- What it does: covers a foam roller that holds a user's thigh down during a pulldown.
- Datum: the roller's axis and the inner end of the foam.
- Foam: 102 mm across and 202 mm long, with well-rounded ends, on a 25 mm tube.
- Inner end: the flat side of a 50 mm wide post stands 2 mm from the foam.
- Outer end: a plastic cap, 64 mm across, is pushed into the tube and closes against the roller.
- Load: up to 375 N from the thigh, on bare skin or clothing.
- It is sweated on and wiped down daily.
- It must go on over the foam and stay in place without showing a raw edge.
- 4,000 a year.

Sweat and wiping call for a closed surface, so the cover is sewn from vinyl leathercloth, 1 mm thick. It is stretched over the foam, which it brings to 104 mm across and 204 mm long. That leaves 1 mm to the post where the cloth lies single.

A flat cloth can't follow a rounded end without folding. The surplus is therefore gathered on purpose, into 16 even pleats, 2 mm deep, round each end.

The cloth is drawn in to an opening of 44 mm at both ends. Outside, the 64 mm cap covers the edge by 10 mm all round. Inside, the post is wider than the opening and stands close enough to hide it. So neither edge needs a trim, and the tube passes through freely.

The 102 mm foam can't pass a 44 mm opening, so the ends can't both be sewn to that size beforehand. Instead, a strong polyester thread is run through the cloth round each end. The cover is slipped on with one end at its full width; the thread is then drawn in to 44 mm and knotted, and its ends are tucked under the cloth.

Gathered from 327 mm round to 138 mm, the cloth lies up to three layers, or 3 mm, thick at the opening. The post is 2 mm from the foam, so the folds touch it there and the foam has to give by 1 mm. At the outer end the cap's rim closes 1 mm from the foam, which has to give by up to 2 mm under the folds.

The part in CadQuery (millimetres):

```python
"""Roller cover. The roller's axis is z; z = 0 is the cover's inner end, 1 mm before the foam's."""

import cadquery as cq

COVER = 1
ROLLER_D = 104
ROLLER_LENGTH = 204
ROLLER_EDGE = 20
ROLLER_MOUTH = 44  # the cover is drawn in under the cap, by a thread round each end that isn't modelled
PLEATS, PLEAT_R, PLEAT_DEPTH = 16, 2.5, 2  # the gathers at each end of a roller
Y = cq.Vector(0, 1, 0)
SIDES = (-1, 1)


def bolster(inset):
    body = (
        cq.Workplane("XY", origin=(0, 0, inset))
        .circle(ROLLER_D / 2 - inset)
        .extrude(ROLLER_LENGTH - 2 * inset)
        .edges("%CIRCLE")
        .fillet(ROLLER_EDGE - inset)
    )
    for s in SIDES:
        out = cq.Vector(1, 0, s).normalized()
        edge = cq.Vector(ROLLER_D / 2 - ROLLER_EDGE, 0, ROLLER_LENGTH / 2 + s * (ROLLER_LENGTH / 2 - ROLLER_EDGE))
        plane = cq.Plane(edge + out * (ROLLER_EDGE + PLEAT_R - PLEAT_DEPTH), xDir=out, normal=out.cross(Y))
        pleat = cq.Workplane(plane).circle(PLEAT_R + inset).extrude(ROLLER_EDGE, both=True)
        for i in range(PLEATS):
            body = body.cut(pleat.rotate((0, 0, 0), (0, 0, 1), (i + 0.5) * 360 / PLEATS))
    return body


mouth = cq.Workplane("XY").circle(ROLLER_MOUTH / 2).extrude(ROLLER_LENGTH)
cover = bolster(0).cut(bolster(COVER)).cut(mouth)

result = cover
```
